- This piece lets a hexagonal steel axle, 3 mm across flats, turn in a round hole of a toy's gearbox plate.
- Datum: the plate's inner face, z = 0. The plate is 2.2 mm thick, down to z = −2.2, and its hole is 5.8 mm in diameter.
- The plate is ABS. The axle comes through from the inner side.
- The bush must turn with the axle and must not slip out through the hole.
- Next gear on the same axle: from z = 8 up.
- Radial load up to 6 N running and 26 N for a moment; 124 rpm, both directions, light grease.
- Volume: 200,000 a year.

The hexagon can't run in a round hole, so the bush gives it a round outside. Acetal on ABS slides well with little grease. The pressure is low: 6 N on 5.6 × 2.2 mm is 0.5 MPa, at a sliding speed of 36 mm/s, and the momentary 26 N is 2.1 MPa.

The journal is 5.6 mm, with 0.2 mm of play in the hole, and spans the plate's whole thickness. A 7.2 mm flange on the inner side is wider than the hole and keeps the bush from passing through. It stands 0.15 mm off the plate, so it doesn't rub all the time.

Inside is a hexagon of 2.94 mm across flats. Its flats make the bush turn with the axle, and 0.06 mm of interference holds it in place. The bore's mouth is a 0.7 mm deep funnel on the flange side, where the axle enters. It is moulded in one straight pull.

The part in CadQuery (millimetres):

```python
"""Axle bush."""

import math
import cadquery as cq

DECK = 2.2
HEX = 3
HEX_TIGHT = 0.06
JOURNAL = 5.6
AXLE_TAPER = 30
LEAD_IN = 0.7


def hex_bore(mouth, end):
    """A tight hexagon with a funnel at its mouth."""
    bore = (
        cq.Workplane("XY", origin=(0, 0, end))
        .polygon(6, 2 * (HEX - HEX_TIGHT) / math.sqrt(3))
        .extrude(mouth + 1 - end)
    )
    r, long = (HEX - 0.1) / 2, LEAD_IN + 0.1
    funnel = (
        cq.Workplane("XZ", origin=(0, 0, mouth - LEAD_IN))
        .polyline([(0, 0), (r, 0), (r + long * math.tan(math.radians(AXLE_TAPER)), long), (0, long)])
        .close()
        .revolve(360, (0, 0), (0, 1))
    )
    return bore.union(funnel)


bush = (
    cq.Workplane("XY", origin=(0, 0, -DECK))
    .circle(JOURNAL / 2)
    .extrude(DECK + 0.5)
    .union(cq.Workplane("XY", origin=(0, 0, 0.15)).circle((JOURNAL + 1.6) / 2).extrude(1.8 - 0.15))
    .cut(hex_bore(1.8, -3))
)

result = bush
```
